Air at 6.3 bar enters a sealant cartridge from behind, and this part keeps it from escaping round the rim.

- It lies in a metal pocket 55.4 mm across and 3 mm deep. A ledge with a 52 mm opening closes the pocket's front edge and must keep the part in when cartridges are pulled out.
- The pocket's floor has a central air hole, 25 mm across, to be left open.
- The cartridge's rim is a plastic ring, 47 mm inside and 50 to 50.8 mm outside. It presses with about 0.6 kN and should bed by 0.5 to 1 mm.
- Oil mist from the air line, dust, sealant.
- Fitted by hand through the 52 mm opening.
- 5,000 a year, plus spares.

A plain ring of nitrile sheet does this job: nitrile stands the oil mist, and a steel-rule die cuts the ring in one stroke with no mould.

Sheet 3 mm thick fills the pocket's depth. The outside is 55 mm, so the rim tucks 1.5 mm behind the ledge all round, yet the ring folds in by hand.

The hole is 35 mm. That clears the 25 mm air hole and leaves 6 mm of rubber inside the cartridge's bore, so the rim beds well away from an edge. The ring's web is 10 mm wide.

The widest rim's area is π/4 × (50.8² − 47²) = 292 mm². At 0.6 kN it presses with 2.1 MPa, about three times the air pressure.

CAD program (FreeCAD, mm):

```python
"""Flat seal."""

import FreeCAD as App
import Part
from FreeCAD import Vector

SEAL_ID = 35
SEAL_OD = 55
SEAL_T = 3

outer = Part.makeCylinder(SEAL_OD / 2, SEAL_T, Vector(0, 0, 0))
inner = Part.makeCylinder(SEAL_ID / 2, SEAL_T, Vector(0, 0, 0))
result = outer.cut(inner)

Part.show(result)
```
